- Frame plate of a pick and place unit; carries every fixed part. 300 a year.
- Datum: motor shaft axis, seen from the front, X right, Y up. A 32 mm hub turns there.
- Cam plate, front: M5 at (±42, 45), (±48, −42), (±23.5, −45.4); 5 mm dowels at (0, 26), (0, −42), running on into the motor plate.
- Motor plate, rear: M5 at (±33, ±38).
- Profile rail, front, 15 wide, 154 long, level at Y −100: M4 at X 0, ±60.
- Rail stops, front, X ±73: M4 from behind at Y −88.5, 3 mm dowel at Y −111.5.
- Spring posts: M6 at (±62, 50), 12 N each.
- Column clamp, rear: M8 at (±31, −100), M6 at (±31, −64), 5 mm dowels at (±31, −82); holds 6 kg.
- Cover: 154.6 wide inside, top at 68.8; M4 into the side edges at Y 27, −52.
- Sensor plug, 10 mm, passes at (−60, −66).
- Home sensor's bracket, front: M3 at (13, −64), (22, −64).
- Cable clips: M3 at (−26, −74) in front for the sensor lead, at (−60, 1) behind for the motor leads.
- Earth screw, rear: M4 at (−60, 40), its thread bare of anodising.

Everything is located from this plate, so the rail seat, hub bore and dowel holes are milled in one set-up. 6061-T6 keeps it light, and at 300 a year plate stock needs no tooling.

It is 12 mm thick. That leaves 4 mm each side of the M4 cover threads in its edges, and 10.5 mm of thread for the M8 clamp bolts, which come out in the floor of the rail groove. The groove is 1.5 mm deep. Its lower side is the datum and the upper side has 0.3 mm of room, so the rail can be pressed down while its screws are tightened.

The plate is 154 mm wide, 0.3 mm a side inside the cover. A 35 mm bore leaves 1.5 mm around the hub. Dowel holes are reamed 0.02 mm under size to grip. Pockets 4 mm deep in the rear face sink the heads of the stop brackets' screws, and a 12 mm hole passes the sensor plug.

The model, in FreeCAD:

```python
"""Back plate."""

from math import cos, radians, sin, tan

import FreeCAD as App
import Part
from FreeCAD import Vector

TAP_DRILL = {3: 2.5, 4: 3.3, 5: 4.2, 6: 5.0, 8: 6.8}
CLEAR = {3: 3.4, 4: 4.5, 5: 5.5, 6: 6.6, 8: 9.0}
DRILL_POINT = 140
EDGE = 0.3  # broken edges, mouths of tapped and reamed holes
LEAD_IN = 0.5  # mouths of bores, ends of shafts
SEAT_DEPTH = 1.5
SEAT_ROOM = 0.3  # on the free side of a seat; the guide's reference side is pressed to the datum side while its screws are tightened
PRESS = 0.02  # holes that grip a dowel are reamed so much under size
STOP_ANGLE = 122  # the arm meets its pads
RAIL_W = 15
RAIL_PITCH = 60
RAIL_Y = -100
BACK_W = 154
BACK_T, BACK_TOP, BACK_BOTTOM, BACK_R = 12, 66, -117, 30
HUB_BORE = 35
DOWELS = [(0, 26), (0, -42)]  # through cam and back plate into the motor plate
TRAVERSE_SCREWS = [(k * RAIL_PITCH, RAIL_Y) for k in (-1, 0, 1)]
COVER_SCREWS_Y = (27, -52)
COVER_THREAD, COVER_DRILL = 9, 12  # depths
CAM_SCREWS = [(-42, 45), (42, 45), (48, -42), (-48, -42)]
MOUNT_SCREWS = [(33, 38), (-33, 38), (-33, -38), (33, -38)]
ARM_W = 28
PAD_D = 24
PAD_ALONG = 44
PAD_OFF = (ARM_W + PAD_D) / 2
PAD_X = PAD_ALONG * sin(radians(STOP_ANGLE)) + PAD_OFF * cos(radians(STOP_ANGLE))
PAD_Y = PAD_ALONG * cos(radians(STOP_ANGLE)) - PAD_OFF * sin(radians(STOP_ANGLE))
PADS = [(PAD_X, PAD_Y), (-PAD_X, PAD_Y)]
POST_X = 62
POST_Y = 50
POSTS = [(POST_X, POST_Y), (-POST_X, POST_Y)]
STOP_H = 30
STOP_T = 8
STOP_GAP = 16
STOP_LEG = (STOP_H + STOP_GAP) / 4
STOP_X = (BACK_W - STOP_T) / 2
STOP_POCKET_W, STOP_POCKET_DEPTH = 8, 4
STOP_FIXINGS = [(s * STOP_X, RAIL_Y + STOP_LEG) for s in (1, -1)]
STOP_DOWELS = [(s * STOP_X, RAIL_Y - STOP_LEG) for s in (1, -1)]
CLAMP_Y = -82
CLAMP_X = 31
CLAMP_ROW = 18
CLAMP_BOLTS = [(s * CLAMP_X, -CLAMP_ROW) for s in (1, -1)]
CLAMP_SUNK = [(s * CLAMP_X, CLAMP_ROW) for s in (1, -1)]
CLAMP_DOWELS = [(s * CLAMP_X, 0) for s in (1, -1)]
BRACKET_Y = -64
BRACKET_SCREWS = [(13, BRACKET_Y), (22, BRACKET_Y)]
LEAD_X = 60
LEAD_Y = -66
GROMMET_AT = (-LEAD_X, LEAD_Y)
GROMMET_D = 12
CLIP_REACH = 8
SENSOR_CLIP, MOTOR_CLIP = (-26, LEAD_Y - CLIP_REACH), (-LEAD_X, 1)
EARTH_AT = (-LEAD_X, 40)


def on_clamp(points):
    return [(x, y + CLAMP_Y) for x, y in points]


def through(d, t, top=EDGE, bottom=EDGE):
    """A hole from Z = 0 to t with chamfered mouths."""
    r = d / 2
    low = Part.makeCone(r + bottom, r, bottom)
    bore = Part.makeCylinder(r, t - top - bottom, Vector(0, 0, bottom))
    high = Part.makeCone(r, r + top, top, Vector(0, 0, t - top))
    return bore.multiFuse([low, high])


def blind(d, depth, drill_d, drill_depth):
    """A tapped or reamed hole from Z = 0 downward, with the drilled hole below it."""
    r, core = d / 2, drill_d / 2
    point = core / tan(radians(DRILL_POINT / 2))
    mouth = Part.makeCone(r, r + EDGE, EDGE, Vector(0, 0, -EDGE))
    thread = Part.makeCylinder(r, depth - EDGE, Vector(0, 0, -depth))
    drilled = Part.makeCylinder(core, drill_depth - depth, Vector(0, 0, -drill_depth))
    tip = Part.makeCone(0, core, point, Vector(0, 0, -drill_depth - point))
    return thread.multiFuse([mouth, drilled, tip])


def channel(width, length):
    """The seat of a rail or block: sunk below Z = 0, along X, with chamfered lips. The datum shoulder is on the side of -Y."""
    datum, free = -width / 2, width / 2 + SEAT_ROOM
    corners = [(datum - EDGE, 0), (datum, -EDGE), (datum, -SEAT_DEPTH),
               (free, -SEAT_DEPTH), (free, -EDGE), (free + EDGE, 0)]
    points = [Vector(-length / 2, y, z) for y, z in corners]
    return Part.Face(Part.makePolygon(points + points[:1])).extrude(Vector(length, 0, 0))


def stop_pocket(s):
    """A pocket in the underside, open to the right (1) or left (-1) side, with a round inner end."""
    y, r = RAIL_Y + STOP_LEG, STOP_T / 2
    inner, outer = s * (BACK_W - STOP_POCKET_W) / 2, s * (BACK_W + STOP_POCKET_W) / 2
    a, b = Vector(outer, y - r, 0), Vector(inner, y - r, 0)
    c, d = Vector(inner, y + r, 0), Vector(outer, y + r, 0)
    outline = Part.Wire([
        Part.LineSegment(a, b).toShape(),
        Part.Arc(b, Vector(inner - s * r, y, 0), c).toShape(),
        Part.LineSegment(c, d).toShape(),
        Part.LineSegment(d, a).toShape(),
    ])
    return Part.Face(outline).extrude(Vector(0, 0, STOP_POCKET_DEPTH))


BACK_TAPPED = {
    3: [*BRACKET_SCREWS, SENSOR_CLIP, MOTOR_CLIP],
    4: [EARTH_AT],
    5: CAM_SCREWS + PADS + MOUNT_SCREWS,
    6: on_clamp(CLAMP_SUNK) + POSTS,
}
BACK_GROOVE_TAPPED = {4: TRAVERSE_SCREWS, 8: on_clamp(CLAMP_BOLTS)}
BACK_REAMED = {5 - PRESS: DOWELS + on_clamp(CLAMP_DOWELS), 3 - PRESS: STOP_DOWELS}

part = Part.makeBox(BACK_W, BACK_TOP - BACK_BOTTOM, BACK_T, Vector(-BACK_W / 2, BACK_BOTTOM, 0))
part = part.makeFillet(BACK_R, [e for e in part.Edges if e.BoundBox.ZLength > BACK_T / 2 and e.CenterOfMass.y > 0])
# The outer edges of the lowest and highest faces
part = part.makeChamfer(EDGE, [e for e in part.Edges if e.BoundBox.ZLength < BACK_T / 2])
part = part.cut(channel(RAIL_W, BACK_W).translated(Vector(0, RAIL_Y, BACK_T)))

holes = [through(HUB_BORE, BACK_T, LEAD_IN, LEAD_IN)]
for d, points in [*BACK_TAPPED.items(), *BACK_REAMED.items(), (GROMMET_D, [GROMMET_AT])]:
    holes += [through(d, BACK_T).translated(Vector(x, y, 0)) for x, y in points]
for d, points in BACK_GROOVE_TAPPED.items():
    holes += [through(d, BACK_T - SEAT_DEPTH).translated(Vector(x, y, 0)) for x, y in points]
holes += [Part.makeCylinder(CLEAR[4] / 2, BACK_T + 2, Vector(x, y, -1)) for x, y in STOP_FIXINGS]
part = part.cut(holes)

part = part.cut([stop_pocket(s) for s in (1, -1)])

cover_hole = blind(4, COVER_THREAD, TAP_DRILL[4], COVER_DRILL)
part = part.cut([
    cover_hole.rotated(Vector(0, 0, 0), Vector(0, 1, 0), s * 90).translated(Vector(s * BACK_W / 2, y, BACK_T / 2))
    for s in (1, -1) for y in COVER_SCREWS_Y
])

result = part
Part.show(result)
```
